Each landing leg of a 2.8 kg quadcopter is a tube that must be fixed under a flat plate, removable and without rattle.

Datum: the point where the leg's axis meets the plate's underside. The axis leans 18° outward.

1. Plate 1.6 thick, with 3.2 holes on 24.5 (across the craft) x 27 (fore and aft), centred on the datum. M3 x 6 screws come from above.
2. Tube 16 outside, 14 inside. Its end lies 4 from the datum along the axis. A 2.7 cross hole, 17.5 from the datum, runs fore and aft.
3. Landing: 41 N upward at a point 173 down the axis. Drifting: 20 N sideways, 112 fore or aft of that point.
4. Wet grass and vibration.
5. A mould with two slides at most.
6. 40,000 a year.

Landing and drift together lever the flange about its outer edge. The two inner screws share (41 x 37.5 + 20 x 164.5) / 28.2 = 171 N, which M3 brass inserts in PA6-GF30 should hold. The flange is 31.9 x 34.4 and 4.3 thick, so the screws end about level with its lower face.

The boss is 20 across and takes 18 mm of tube up to a 1 mm shoulder. A plain bore would need play for assembly and would rattle. Two slits, 9 and 14 long, part the mouth into jaws, and an M2.5 cross bolt closes them on the tube and pins it. The bore is drawn 0.04 under the tube. Hexagonal pockets on both sides take the nut and the bolt's head.

Two 1.6 mm ribs brace the boss in the plane of the splay. The mould parts through them; one slide forms bore and slits, the other the flange face.

CAD program (CadQuery, mm):

```python
"""Leg socket. Origin in the middle of the face that lies under the lower plate; the leg leans toward +x."""

import math
import cadquery as cq

DRAFT, BLEND, LEAD_IN = 1, 1.2, 0.5
M25_CLEAR = 2.7
NUT_POCKET, NUT_SINK = 5.1, 1.8  # across flats and depth: a push fit for M2.5 lock nuts
CLAMP_GRIP = 0.04  # by which the bore is under the tube once the cross bolt has drawn it tight
PEG_LEAD_IN = 0.3
M3_INSERT_D = 4
SPLAY = 18
LEG_SCREW_PITCH = (24.5, 27)
LEG_D = 16
FLANGE_EDGE, FLANGE_T, FLANGE_R, FLANGE_DRAFT = 3.7, 4.3, 3, 0.75
SOCKET_D, SOCKET_L, SOCKET_RIB = 20, 22, 1.6
SOCKET_BOLT, SOCKET_BOLT_SEAT, SOCKET_PAD_D = 17.5, 10, 8.2
SOCKET_SEAT, SOCKET_SHOULDER = 4, 1
SLIT_W, SLIT_LENGTHS = 1.2, (9, 14)  # outer and inner slit, up to the ribs: they leave two jaws for the cross bolt to draw shut
SOCKET_RIB_OUTLINE = ((-14.75, -3.3), (-7, -10), (13, -10), (15.25, -3.3))
SIDES = (1, -1)


def slope(degrees):
    return math.tan(math.radians(degrees))


def both_sides(points):
    """A closed outline from its half on the +y side."""
    return [*points, *[(x, -y) for x, y in reversed(points)], points[0]]


LEG_PLANE = cq.Plane.XY().rotated((0, -SPLAY, 0))
FLANGE_HOLES = [(sx * LEG_SCREW_PITCH[0] / 2, sy * LEG_SCREW_PITCH[1] / 2) for sx in SIDES for sy in SIDES]


def socket_slits():
    """Two round-ended slits in the plane of the ribs, widening toward the socket's mouth."""
    slits = cq.Workplane()
    for s, length in zip(SIDES, SLIT_LENGTHS):
        root, mouth = length - SOCKET_L, -SOCKET_L - 1
        flare = SLIT_W / 2 + (root - mouth) * slope(DRAFT / 2)
        slit = (
            cq.Sketch()
            .polygon(both_sides([(root, SLIT_W / 2), (mouth, flare)]))
            .vertices(">X")
            .fillet(0.5)
            .reset()
        )
        plane = cq.Plane((0, 0, 0), LEG_PLANE.zDir, LEG_PLANE.xDir * s)
        slits.add(cq.Workplane(plane).placeSketch(slit).extrude(SOCKET_D / 2 + 1))
    return slits.vals()


width, length = (pitch + 2 * FLANGE_EDGE for pitch in LEG_SCREW_PITCH)

# One half of flange and boss, drafted from the parting at y = 0
boss = cq.Workplane(LEG_PLANE).workplane(offset=-SOCKET_L).circle(SOCKET_D / 2).extrude(SOCKET_L + 1)
quarter_space = (
    cq.Workplane()
    .box(2 * width, length, 2 * SOCKET_L, centered=(True, False, False))
    .translate((0, -length, -2 * SOCKET_L))
)
socket = (
    cq.Workplane("XZ")
    .rect(width, 2 * FLANGE_T)
    .extrude(length / 2, taper=FLANGE_DRAFT)
    .union(boss)
    .intersect(quarter_space)
)
socket = socket.faces("%CYLINDER").edges(">Z").fillet(BLEND)
socket = socket.faces("<Y").edges("|Z").fillet(FLANGE_R)
socket = socket.mirror("XZ", union=True)
rib = cq.Workplane("XZ").polyline(SOCKET_RIB_OUTLINE).close().extrude(SOCKET_RIB / 2, both=True)
socket = socket.union(rib)

# Pads and nut pockets of the cross bolt
bolt = LEG_PLANE.toWorldCoords((0, 0, -SOCKET_BOLT))
for s in SIDES:
    across = cq.Workplane(cq.Plane(bolt, LEG_PLANE.xDir, cq.Vector(0, s, 0)))
    pad = (
        across.workplane(offset=LEG_D / 2)
        .circle(SOCKET_PAD_D / 2)
        .extrude(SOCKET_BOLT_SEAT + NUT_SINK - LEG_D / 2, combine=False, taper=DRAFT)
    )
    pocket = (
        across.workplane(offset=SOCKET_BOLT_SEAT)
        .polygon(6, NUT_POCKET / math.cos(math.pi / 6))
        .extrude(NUT_SINK, combine=False)
    )
    socket = socket.union(pad).cut(pocket)
socket = socket.cut(cq.Workplane("XZ", origin=bolt.toTuple()).circle(M25_CLEAR / 2).extrude(SOCKET_D, both=True))

# Bore with a lead-in, and a shoulder for the tube's end
bore = (LEG_D - CLAMP_GRIP) / 2
throat = bore - SOCKET_SHOULDER
tube = (
    cq.Workplane(cq.Plane((0, 0, 0), LEG_PLANE.xDir, cq.Vector(0, -1, 0)))
    .polyline([
        (0, -SOCKET_L), (bore + LEAD_IN, -SOCKET_L), (bore, LEAD_IN - SOCKET_L), (bore, -SOCKET_SEAT), (throat, -SOCKET_SEAT),
        (throat - 2 * SOCKET_SEAT * slope(DRAFT), SOCKET_SEAT), (0, SOCKET_SEAT),
    ])
    .close()
    .revolve(360, (0, 0, 0), (0, 1, 0))
)
socket = socket.cut(tube)
for slit in socket_slits():
    socket = socket.cut(cq.Workplane(obj=slit))

# Holes for the inserts
result = (
    socket.copyWorkplane(cq.Workplane("XY"))
    .pushPoints(FLANGE_HOLES)
    .cskHole(M3_INSERT_D, M3_INSERT_D + 2 * PEG_LEAD_IN, 90, depth=FLANGE_T)
)
```
